A van's rigid rear axle consists of a cast aluminium gear case with a steel tube on each side. This part joins tube to case so that a workshop can take them apart. The tube is 70 mm across with a 4 mm wall, and its end must stand 3 mm proud to centre in the case. The case offers a flat round face, 138 mm across, with four M10 threads on a 110 mm circle, at 45° to the vertical. A bump of three times the 3.8 kN wheel load, acting 182 mm outside the spring, bends the joint with 2.1 kN m. The face must be square to the tube, as a shaft runs through it. Output is 1,600 a year, exposed to spray.

A 10 mm ring of S355 does this, welded round the tube. Its 70.3 mm bore slips over the tube for welding. The outside is 136 mm, just inside the case's face, and leaves 7.5 mm of metal beyond the 11 mm holes.

On the bolt circle, a 16 mm screw head keeps 12 mm from the tube, which is room for the weld. Tilting about the flange's edge, the bump loads each of the two farthest screws with about 9 kN, which a tightened M10 bears.

Welding pulls a ring out of true. So the blank is laser-cut with 2 mm of stock on its face. After welding, that face is milled square to the tube round the 3 mm spigot.

CAD program (FreeCAD, mm):

```python
"""Axle flange."""

import math
import FreeCAD as App
import Part
from FreeCAD import Vector


def sin(degrees):
    return math.sin(math.radians(degrees))


def cos(degrees):
    return math.cos(math.radians(degrees))


AXLE_TUBE = (70, 4)
AXLE_FLANGE = (136, 10)
AXLE_PCD = 110


def rod(d, a, b):
    """A cylinder from point a to point b."""
    way = Vector(b) - Vector(a)
    return Part.makeCylinder(d / 2, way.Length, Vector(a), way)


def drill(shape, d, points, span):
    """Holes along z, at points given by x and y."""
    return shape.cut([rod(d, (*p, span[0]), (*p, span[1])) for p in points])


def circle(pcd, count, first=0):
    return [(pcd / 2 * cos(first + 360 * k / count), pcd / 2 * sin(first + 360 * k / count)) for k in range(count)]


def pipe(outside, inside, span):
    a, b = (0, 0, span[0]), (0, 0, span[1])
    return rod(outside, a, b).cut(rod(inside, a, b))


stock = 0

flange = pipe(AXLE_FLANGE[0], AXLE_TUBE[0] + 0.3, (-stock, AXLE_FLANGE[1]))
flange = drill(flange, 11, circle(AXLE_PCD, 4, 45), (-stock, AXLE_FLANGE[1]))

result = flange
Part.show(result)
```
